Design the bowl of a chocolate fountain. It catches the falling chocolate, holds it at about 42 °C and leads it back to a pump inlet at the centre.

Datum: underside of the floor, on the axis. A bearing housing with an M16 thread passes through the centre; its gasket is 24.4 mm across. Three M5 studs pass through at radius 37.5 mm, at 60°, 180° and 300°, each with a gasket 13.2 mm across. Nuts below clamp the floor to a heating plate that reaches radius 56 mm. Outside that comes a support ring. Both will be shaped to your underside.

The lowest curtain falls from an edge 135 mm across, 78 mm above datum. It must land at least 20 mm inside your rim, with 35 mm of open height above the rim. Hold at least 0.6 l; stay within 220 mm across. People wipe the rim by hand. 50,000 a year.

The bowl needs a flat, clamped middle, a slope back to it and a safe rim. I draw it from 0.5 mm 304 sheet, which suits food and this volume, then pierce, trim and polish it.

The floor is flat to radius 43 mm. The outer gaskets reach 44.1 mm, where the floor has risen less than 0.03 mm. From there it slopes up at about 17°, so chocolate runs back to the inlet, and turns through a 14 mm radius into a wall leaning 4° outwards. Both help the draw.

The inside radius at the rim is 92.2 mm, 24.7 mm outside the curtain. Capacity is about 0.70 l. The rim stands 33 mm above datum, which leaves 45 mm open. It is rolled outwards and under into a 2.8 mm bead that hides the cut edge and stiffens the wall; overall width is 190 mm. Holes of 16.3 and 5.2 mm clear the threads.

CAD program (FreeCAD, mm):

```python
"""Bowl."""

from math import atan2, cos, degrees, radians, sin, tan

import FreeCAD as App
import Part
from FreeCAD import Vector

SHEET = 0.5
BOWL = [(0, 0), (46, 0, 20), (91.5, 13.6, 14), (92.7, 31.6)]
BOWL_LEAN = degrees(atan2(BOWL[3][0] - BOWL[2][0], BOWL[3][1] - BOWL[2][1]))
CURL_R = 0.9
CURL_ANGLE = 300
BOWL_HOLE = 16.3
POST_HOLE = 5.2
POST_CIRCLE = 37.5


def corner(i, thickness=0):
    """Start, middle and end of the rounded corner at row i, moved inward by thickness."""
    before, point, after = (Vector(row[0], 0, row[1]) for row in BOWL[i - 1 : i + 2])
    radius = BOWL[i][2]
    a = (before - point).normalize()
    b = (after - point).normalize()
    half = a.getAngle(b) / 2
    inward = (a + b).normalize()
    centre = point + inward * (radius / sin(half))
    reach = radius / tan(half)
    ends = (point + a * reach, centre - inward * radius, point + b * reach)
    scale = (radius - thickness) / radius
    return [centre + (p - centre) * scale for p in ends]


def curl(radius, turn):
    """Point on the rolled rim, turned clockwise from the top of the wall."""
    lean = radians(BOWL_LEAN)
    angle = radians(180 - BOWL_LEAN - turn)
    return Vector(
        BOWL[-1][0] + CURL_R * cos(lean) + radius * cos(angle),
        0,
        BOWL[-1][1] - CURL_R * sin(lean) + radius * sin(angle),
    )


foot, shoulder = corner(1), corner(2)
foot_in, shoulder_in = corner(1, SHEET), corner(2, SHEET)

start = Vector(BOWL[0][0], 0, BOWL[0][1])
start_in = Vector(0, 0, SHEET)
top = Vector(BOWL[-1][0], 0, BOWL[-1][1])
top_in = curl(CURL_R + SHEET, 0)
cut_edge = curl(CURL_R, CURL_ANGLE)
cut_edge_in = curl(CURL_R + SHEET, CURL_ANGLE)

profile = Part.Wire([
    Part.makeLine(start, foot[0]),
    Part.Arc(*foot).toShape(),
    Part.makeLine(foot[2], shoulder[0]),
    Part.Arc(*shoulder).toShape(),
    Part.makeLine(shoulder[2], top),
    # the rim is rolled out and under, until its cut edge faces the wall
    Part.Arc(top, curl(CURL_R, CURL_ANGLE / 2), cut_edge).toShape(),
    Part.makeLine(cut_edge, cut_edge_in),
    Part.Arc(cut_edge_in, curl(CURL_R + SHEET, CURL_ANGLE / 2), top_in).toShape(),
    Part.makeLine(top_in, shoulder_in[2]),
    Part.Arc(shoulder_in[2], shoulder_in[1], shoulder_in[0]).toShape(),
    Part.makeLine(shoulder_in[0], foot_in[2]),
    Part.Arc(foot_in[2], foot_in[1], foot_in[0]).toShape(),
    Part.makeLine(foot_in[0], start_in),
    Part.makeLine(start_in, start),
])
bowl = Part.Face(profile).revolve(Vector(0, 0, 0), Vector(0, 0, 1), 360)

bowl = bowl.cut(Part.makeCylinder(BOWL_HOLE / 2, SHEET + 2, Vector(0, 0, -1)))
for angle in (60, 180, 300):
    x = POST_CIRCLE * cos(radians(angle))
    y = POST_CIRCLE * sin(radians(angle))
    bowl = bowl.cut(Part.makeCylinder(POST_HOLE / 2, SHEET + 2, Vector(x, y, -1)))

result = bowl
Part.show(result)
```
